The right arm of a toy robot hangs on this piece, which turns in the torso about the shoulder's axis. Distances run outward along that axis from the shoulder point. The ABS torso closes round it in two halves with 8.9 mm bores, in walls from -11.2 to -9 and from -5.4 to -2.2 mm; plates with 10.4 mm bores cover the outer wall up to 0. Further in, a 4 mm thick lever with a 5.3 mm bore drives it through a 5 × 1.5 mm rubber ring squeezed to 1.2 mm. At +12.5 mm a 5 × 12 mm steel pin crosses the axis fore and aft; on it lifts the arm's eye, 4 mm thick and 7.4 mm in radius, with another such ring in a 0.5 mm seat on its front face. A hollow cap covers the joint, keeps the pin in with ribs 6.3 mm fore and aft of the axis, and has screw bosses ending at +4.75 mm, 10.5 mm above the axis and 6.5 mm to each side. A child may pull the arm outward with 90 N; it lifts only to level, which is 18° below the axis. We need 60,000 a year.

The piece turns in ABS and needs lugs that spring a little, so it is moulded in acetal.

The spindle is 8.6 mm thick. Between the torso's two walls it carries a collar of 12.4 mm, which takes the outward pull. A slot 3.8 mm wide is cored through the spindle, so that no thick section sinks. About 26 mm² remain there, and 90 N gives 3.5 MPa. As the pulled arm stands 18° off the axis, 28 N of the pull also act across it at the pin, 14.7 mm outside the torso's outer wall, and bend the spindle with 0.41 N m. That adds about 5 MPa in the two halves beside the slot as a pair, and about 20 MPa where the wall's edge bends one half by itself. Together they stay just under 30 MPa, half of the 60 MPa that acetal bears before it yields.

Inside, the spindle steps down to 5 mm for the lever. A screw in its end, with a washer, sets the ring's squeeze.

Outside, a 2.2 mm plate takes the cap's two screws, and two 3.4 mm lugs hold the pin. They stand 4.65 mm apart at the pin: the 4 mm eye plus what the ring needs beyond its seat when squeezed to 1.15 mm. That is tighter than at the lever, because the lugs spring apart. The ring's lug has a lead-in 1.5 mm long and 0.5 mm deep, which rides over the ring in assembly.

The mould parts along the spindle. One slide forms the gap between the lugs, another the screw holes.

The part in build123d (millimetres):

```python
"""Right shoulder hub. The origin is the shoulder point, X the shoulder's axis, Y backward, Z up.
The left hub is drawn first, with +X outward; in the mirrored result outward is -X."""

import math
from functools import cache
from build123d import *

def both_sides(half):
    """A whole outline from the corners of its right half."""
    return [*half, *((-p[0], *p[1:]) for p in reversed(half) if p[0])]


PILOT_D = 1.7
CLEAR_D = 2.4
PILOT_DEPTH, CORE_DRAFT = 12, 0.55  # the deepest pilot hole, and the draft of small core pins
SQUEEZED = 1.2
LIFT_X = 12.5
SPINDLE_D = 8.6
SPINDLE_END = -11.5
SPINDLE_COLLAR = (6.2, -7.8, -5.8)
LEVER_T = 4
PIVOT_D = 5
LEVER_X = SPINDLE_END - SQUEEZED
CAP_SCREW = (6.5, 10.5)
HUB_PLATE = (2.6, 4.8)
EYE_T = 4
RING_SEAT = 0.5
LUG_T = 3.4
LUG_REACH, LUG_DRAFT, LUG_LEAD_IN, LIFT_SQUEEZED = 6.5, 0.5, (1.5, 0.5), 1.15  # the lugs spring apart, so their ring is fitted tighter than the others; its lead-in: long, deep


def tan(degrees):
    return math.tan(math.radians(degrees))


def spot(axis, at, h):
    """The point at height h along an axis; at is (y, z) for X, (x, z) for Y and (x, y) for Z."""
    return Vector({"X": (h, at[0], at[1]), "Y": (at[0], h, at[1]), "Z": (at[0], at[1], h)}[axis])


def rect(u0, u1, v0, v1, r=0):
    return [(u0, v0, r), (u1, v0, r), (u1, v1, r), (u0, v1, r)]


def inset(corners, by):
    """An outline (u, v, corner radius) with each side moved inward; by is one distance, or one for each side."""
    n = len(corners)
    by = by if isinstance(by, list) else [by] * n
    pts = [complex(*c[:2]) for c in corners]
    hand = math.copysign(1, sum((a.conjugate() * b).imag for a, b in zip(pts, pts[1:] + pts[:1])))
    ways = [(b - a) / abs(b - a) for a, b in zip(pts, pts[1:] + pts[:1])]
    moved = []
    for k, corner in enumerate(corners):
        before, after = ways[k - 1], ways[k]
        a, b, turn = pts[k] + 1j * hand * before * by[k - 1], pts[k] + 1j * hand * after * by[k], (before.conjugate() * after).imag
        p = a + before * ((b - a).conjugate() * after).imag / turn
        radius = corner[2] if len(corner) > 2 else 0
        moved.append((p.real, p.imag, radius and max(radius - math.copysign(1, turn * hand) * (by[k - 1] + by[k]) / 2, 0.4)))
    return moved


def outline(corners, place):
    """A closed wire of lines and arcs; place turns (u, v) into a point. Radii shrink where they would not fit."""
    n, pts = len(corners), [place(*c[:2]) for c in corners]
    half = [math.radians((pts[k] - pts[k - 1]).get_angle(pts[(k + 1) % n] - pts[k])) / 2 for k in range(n)]
    wish = [(c[2] if len(c) > 2 else 0) * math.tan(h) for c, h in zip(corners, half)]
    fits = [min(1, 0.96 * (pts[(k + 1) % n] - pts[k]).length / max(wish[k] + wish[(k + 1) % n], 1e-9)) for k in range(n)]
    bends = []
    for k, p in enumerate(pts):
        back, on, reach = (pts[k - 1] - p).normalized(), (pts[(k + 1) % n] - p).normalized(), wish[k] * min(fits[k - 1], fits[k])
        bends.append((p + back * reach, p + (back + on).normalized() * reach * math.tan(half[k] / 2), p + on * reach) if reach else (p, None, p))
    edges = []
    for (a, middle, b), following in zip(bends, bends[1:] + bends[:1]):
        if middle is not None:
            edges.append(Edge.make_three_point_arc(a, middle, b))
        edges.append(Edge.make_line(b, following[0]))
    return Wire(edges)


def stack(axis, levels, ruled=True):
    """A loft through (height, corners) along an axis."""
    return Solid.make_loft([outline(corners, lambda u, v, h=h: spot(axis, (u, v), h)) for h, corners in levels], ruled)


def slab(corners, axis, a, b, draft=1.0):
    """An outline drawn from a to b along an axis, narrowing by its draft."""
    return stack(axis, [(a, corners), (b, inset(corners, abs(b - a) * tan(draft)))])


def turned(profile, axis, at=(0, 0)):
    """A profile of (radius, height) revolved about an axis through at."""
    face = Face(Wire.make_polygon([spot(axis, (at[0], at[1] + r), h) for r, h in profile]))
    return Solid.revolve(face, 360, Axis(spot(axis, at, 0), spot(axis, (0, 0), 1)))


def rod(d, axis, at, a, b, draft=0.0, bore=0):
    """A pin of diameter d at a, narrowing by its draft toward b."""
    return turned([(bore / 2, a), (d / 2, a), (d / 2 - abs(b - a) * tan(draft), b), (bore / 2, b)], axis, at)


def pilot(axis, at, mouth, way, depth=PILOT_DEPTH):
    """The hole that a screw cuts into; the screw advances along way."""
    return rod(PILOT_D + 0.06, axis, at, mouth, mouth + way * depth, CORE_DRAFT)


def pair(at):
    return [(at[0], at[1]), (-at[0], at[1])]


LUG_RELIEF = (LIFT_X - HUB_PLATE[1]) * tan(LUG_DRAFT)  # how far each lug's face has fallen back at the pin; the ring pushes the eye over by as much
HUB_LUG = RING_SEAT - EYE_T / 2 + LUG_RELIEF - LIFT_SQUEEZED  # the face of the lug that the ring is squeezed against


def clevis_gap():
    """The room between the hub's lugs; it opens by its draft, and at its mouth by the lead-in that rides over the ring."""
    root, (long, deep) = HUB_PLATE[1], LUG_LEAD_IN
    mouth = LIFT_X + LUG_REACH - long
    levels = [(root, 0), (mouth, 0), (mouth + 2 * long, 2 * deep), (LIFT_X + 30, 2 * deep)]
    return stack("X", [(x, inset(rect(HUB_LUG + LUG_RELIEF - flare, EYE_T / 2, -7.4, 7.6), (root - x) * tan(LUG_DRAFT))) for x, flare in levels])


@cache
def make_left_shoulder_hub():
    inner, outer = HUB_PLATE
    tip, r, (collar, back, face) = LEVER_X - LEVER_T, SPINDLE_D / 2, SPINDLE_COLLAR
    with BuildPart() as hub:
        add([slab(rect(inner, outer, -9, 16), "Y", 0, way * 12, 0.6) for way in (1, -1)])
        add(slab(both_sides([(0, -8), (7.5, -7.5, 2), (10, 0, 10), (9.6, 12.3, 3), (0, 14.8, 20)]), "X", 0, 6, 0), mode=Mode.INTERSECT)
        # The spindle, with a collar either side of the torso's wall
        add(turned([(0, tip), (PIVOT_D / 2, tip), (PIVOT_D / 2, SPINDLE_END), (r, SPINDLE_END + 0.03), (r, back), (collar, back + 0.05), (collar, face - 0.05), (r, face),
                    (r, 0.2), (6.5, 0.3), (6.5, inner + 0.5), (0, inner + 0.5)], "X"))
        # The two lugs between which the upper arm lifts
        lugs, faces = [(outer - 1, -7), (LIFT_X + LUG_REACH, -7, 6), (LIFT_X + LUG_REACH, 7.2, 6), (outer - 1, 7.2)], (HUB_LUG - LUG_T, EYE_T / 2 + LUG_T)
        add([slab(lugs, "Y", 0, face) for face in faces])
        bore = PIVOT_D / 2 + 0.03
        add([clevis_gap(), turned([(0, faces[0]), (bore + 0.3, faces[0]), (bore, faces[0] + 0.4), (bore, faces[1] - 0.4), (bore + 0.3, faces[1]), (0, faces[1])], "Y", (LIFT_X, 0))], mode=Mode.SUBTRACT)
        add([slab(rect(-8.8, 2.2, -1.9, 1.9, 1), "Y", 0, way * 8, -1) for way in (1, -1)], mode=Mode.SUBTRACT)
        add([pilot("X", (0, 0), tip, 1, 6.6), *(rod(CLEAR_D, "X", at, 0, 6) for at in pair(CAP_SCREW))], mode=Mode.SUBTRACT)
    return hub.part


piece = make_left_shoulder_hub()

with BuildPart() as other:
    add(piece.mirror(Plane.YZ))

result = other.part
```
